This is the soft scrubbing surface of a pool robot's brush roller. It covers a rigid core 134 mm long that tapers from 58.3 mm across at the inner end to 56 mm at the outer, with three keys, 4 mm wide and 0.9 mm high at the inner end, from 2 to 59 mm along it. The axis runs 43.5 mm above the floor at 72 rpm, with 0.6 N m, and up to 1.3 N m when it jams; the mat must touch the floor at every angle without lifting the robot, in chlorinated water with sand. Plan for 40,000 a year.

Constant contact sets both reach and number of fins. Tips are moulded at 44.5 mm radius; the stretch over the core carries them out to about 45.0 mm, so they press 1.5 mm into the floor. With 18 fins the worst position is 10 degrees off the vertical, where the tip still reaches 45.0 x cos 10° = 44.3 mm, more than the 43.5 needed. Twelve fins would reach only 45.0 x cos 15° = 43.5 mm, a bare touch with nothing left for wear.

Each fin is stout at the root and 1.2 mm thick at 36.5 mm radius. Beyond that a lip thins to 0.8 mm and folds back, so it wipes without lifting the robot.

The mat is moulded in TPE as a closed sleeve, which has no seam to open. The fins are soft enough to fold as the mould's slides draw off. The bore follows the core's taper but is 1.2 mm smaller, so the sleeve grips by stretch. Three keyways take the torque: even the 1.3 N m of a jam, at about 29.5 mm, is only 15 N on each.

The model, in CadQuery:

```python
"""Brush mat."""

from math import radians, tan
import cadquery as cq

FINE_DRAFT = 0.5
BRUSH_LENGTH = 134
FINS, FIN_R, LIP_R, MAT_R = 18, 44.5, 36.5, 31.5  # as moulded; the thin lips reach 1 mm past the floor, 1.5 mm once stretched over the core, and fold back, so that one of them always wipes it
CORE_R = 28
CORE_KEYS = 3
KEY_W = 4
MAT_STRETCH = 1.2


def lean(height, angle=FINE_DRAFT):
    return abs(height) * tan(radians(angle))


CORE_FOOT = CORE_R + lean(BRUSH_LENGTH - 2)
BORE_R = CORE_FOOT - MAT_STRETCH / 2

fin = (
    cq.Workplane("XY")
    .polyline([(MAT_R - 1, -2), (LIP_R, -0.6), (FIN_R, -0.4), (FIN_R, 0.4), (LIP_R, 0.6), (MAT_R - 1, 2)])
    .close()
    .extrude(BRUSH_LENGTH)
)
bore = (
    cq.Workplane("XZ")
    .polyline([(0, 0), (BORE_R, 0), (BORE_R - lean(BRUSH_LENGTH), BRUSH_LENGTH), (0, BRUSH_LENGTH)])
    .close()
    .revolve(360, (0, 0, 0), (0, 1, 0))
)
keyway = (
    cq.Workplane("XY")
    .center((CORE_R + CORE_FOOT) / 2, 0)
    .rect(CORE_FOOT - CORE_R + 2, KEY_W + 0.2)
    .extrude(60, taper=FINE_DRAFT)
)

mat = cq.Workplane("XY").circle(MAT_R).extrude(BRUSH_LENGTH)
for k in range(FINS):
    mat = mat.union(fin.rotate((0, 0, 0), (0, 0, 1), k * 360 / FINS))
mat = mat.cut(bore)
for k in range(CORE_KEYS):
    mat = mat.cut(keyway.rotate((0, 0, 0), (0, 0, 1), k * 360 / CORE_KEYS))

result = mat
```
